Twenty a year of the shaft that carries a helicopter's tail rotor. Along its axis, with 0 at the bevel gears' apex and outboard positive, it holds a ball bearing 15 x 32 x 9 from -47 to -38, a bevel wheel with a 16 mm bore and a 5 mm keyway from -38 to -23.6, and a ball bearing 20 x 42 x 12 from 54 to 66. A lip seal for 20 mm runs at 72 to 79. Outside, a bronze sleeve with a 20.05 mm bore slides between 93 and 159 to set the blades' pitch, and must turn with the shaft on a 4 x 4 x 45 key. The rotor hub rocks on an 8 mm cross pin at 190. It carries 57 N m at 2,640 rpm and about 650 N of thrust, and its outer half stands in the weather.

The diameters fall away from a 25 mm collar in both directions, so every part goes on from its own end and the larger bearing has a shoulder. I turn it from 42CrMo4 and nickel-plate it against rain. The sleeve's track is 19.95 mm, which leaves room for the nickel.

The wheel's seat is 16.05 mm, a firm press fit. At about 200 MPa of pressure it holds 0.12 x 200 x π x 16² x 14.4 / 2 = 139 N m, so the 12 mm key there is only a safeguard.

The sleeve's key seat runs from 100 to 145. The thinnest section in the torque's path is the wheel's seat, where its key cuts 3 mm deep. Taken as a 13 mm shaft it sees 132 MPa. The cross hole for the hub's pin is reamed. An M5 thread runs in from the outer end to meet it, so a set screw can lock the pin. The shaft ends 24 mm beyond the pin.

CAD program (CadQuery, mm):

```python
"""Tail rotor shaft."""

import math
import cadquery as cq

TAIL_Y = 190


class Bevel:
    def __init__(self, module, teeth, mate, face, shift):
        self.module, self.teeth, self.mate, self.face, self.shift = module, teeth, mate, face, shift


TAIL_WHEEL = Bevel(3.25, 15, 18, 11, 0)
BACKLASH = 0.16  # taken off each tooth


def sin(angle):
    return math.sin(math.radians(angle))


def cos(angle):
    return math.cos(math.radians(angle))


def tan(angle):
    return math.tan(math.radians(angle))


def key_seat(width, floor, start, length):
    return (
        cq.Workplane("YZ", origin=(floor, 0, start + length / 2))
        .slot2D(length, width, 90)
        .extrude(20)
    )


def cone_angle(gear):
    return math.degrees(math.atan2(gear.teeth, gear.mate))


def cone_length(gear):
    return gear.module * math.hypot(gear.teeth, gear.mate) / 2


def cone_point(gear, height, scale=1):
    """(d, z) of a point that stands so high over the pitch cone, at the heel or scaled toward the toe."""
    a, length = cone_angle(gear), cone_length(gear)
    return 2 * scale * (length * sin(a) + height * cos(a)), scale * (height * sin(a) - length * cos(a))


def toe(gear):
    return 1 - gear.face / cone_length(gear)


def gap_root(gear):
    """The depth of the round root of the involute gap at the heel."""
    m = gear.module
    pitch = m * gear.teeth / 2 / cos(cone_angle(gear))
    base, involute = pitch * cos(20), lambda a: math.tan(a) - a
    half = (m * (math.pi / 2 - 2 * gear.shift * tan(20)) + BACKLASH) / 2 / pitch
    low, high = pitch - m * (1 - gear.shift), pitch + m * (1.25 + gear.shift)
    points = []
    for radius in (low, low + (high - low) / 8):
        angle = half + involute(math.acos(min(base / radius, 1))) - involute(math.radians(20))
        points.append((radius * math.cos(angle) - pitch, radius * math.sin(angle)))
    lean = math.atan2(points[1][1] - points[0][1], points[1][0] - points[0][0])
    return points[0][0] - points[0][1] * (1 - math.sin(lean)) / math.cos(lean)


TAIL_BEARING, NEAR_BEARING, TAIL_SHAFT_D = (20, 42, 12), (15, 32, 9), 20
TAIL_WHEEL_BACK = -38
TAIL_SEAT, TAIL_SLIP, NEAR_SHAFT_SEAT, WHEEL_SEAT = TAIL_SHAFT_D + 0.01, TAIL_SHAFT_D - 0.05, NEAR_BEARING[0] + 0.01, 16.05  # the bearings' seats are m5; the slider's track leaves room for its nickel
TAIL_WHEEL_FACE = cone_point(TAIL_WHEEL, gap_root(TAIL_WHEEL) - 1, toe(TAIL_WHEEL))[1]
WHEEL_KEY, SLIDER_KEY = (5, 5, 12), (4, 4, 45)
NEAR_SEAT = -TAIL_WHEEL_BACK + NEAR_BEARING[2]
FAR_SEAT = 66
TAIL_SHAFT_END = TAIL_Y + 24
WHEEL_KEY_SEAT, SLIDER_KEY_SEAT = (5, TAIL_WHEEL_BACK + 1), (7.6, 100)

EDGE = 0.5  # chamfer of the square outer corners
WHEEL_EDGE = (WHEEL_SEAT - NEAR_SHAFT_SEAT) / 6  # a third of the low step
COLLAR = FAR_SEAT - TAIL_BEARING[2]

# (radius, z), from the lathe's centre hole to the tail end
section = [
    (0, -NEAR_SEAT + 3),
    (3 * tan(30), -NEAR_SEAT),
    (NEAR_SHAFT_SEAT / 2 - EDGE, -NEAR_SEAT),
    (NEAR_SHAFT_SEAT / 2, -NEAR_SEAT + EDGE),
    (NEAR_SHAFT_SEAT / 2, TAIL_WHEEL_BACK),
    (WHEEL_SEAT / 2 - WHEEL_EDGE, TAIL_WHEEL_BACK),
    (WHEEL_SEAT / 2, TAIL_WHEEL_BACK + WHEEL_EDGE),
    (WHEEL_SEAT / 2, TAIL_WHEEL_FACE),
    (21 / 2 - EDGE, TAIL_WHEEL_FACE),
    (21 / 2, TAIL_WHEEL_FACE + EDGE),
    (21 / 2, COLLAR - 6),
    (25 / 2 - EDGE, COLLAR - 6),
    (25 / 2, COLLAR - 6 + EDGE),
    (25 / 2, COLLAR - EDGE),
    (25 / 2 - EDGE, COLLAR),
    (TAIL_SEAT / 2, COLLAR),
    (TAIL_SEAT / 2, FAR_SEAT),
    (TAIL_SLIP / 2, FAR_SEAT),
    (TAIL_SLIP / 2, TAIL_SHAFT_END - EDGE),
    (TAIL_SLIP / 2 - EDGE, TAIL_SHAFT_END),
    (0, TAIL_SHAFT_END),
]

# the teeter pin: pressed into the shaft, and locked by a set screw
hub_pin = cq.Workplane("XZ", origin=(0, 0, TAIL_Y)).circle(8 / 2).extrude(TAIL_SHAFT_D, both=True)

result = (
    cq.Workplane("XZ")
    .polyline(section)
    .close()
    .revolve(360, (0, 0, 0), (0, 1, 0))
    .cut(key_seat(WHEEL_KEY[0], *WHEEL_KEY_SEAT, WHEEL_KEY[2]))
    .cut(key_seat(SLIDER_KEY[0], *SLIDER_KEY_SEAT, SLIDER_KEY[2]))
    .cut(hub_pin)
    .cut(cq.Workplane("XY", origin=(0, 0, TAIL_SHAFT_END)).circle(5 / 2).extrude(-23))
)
```
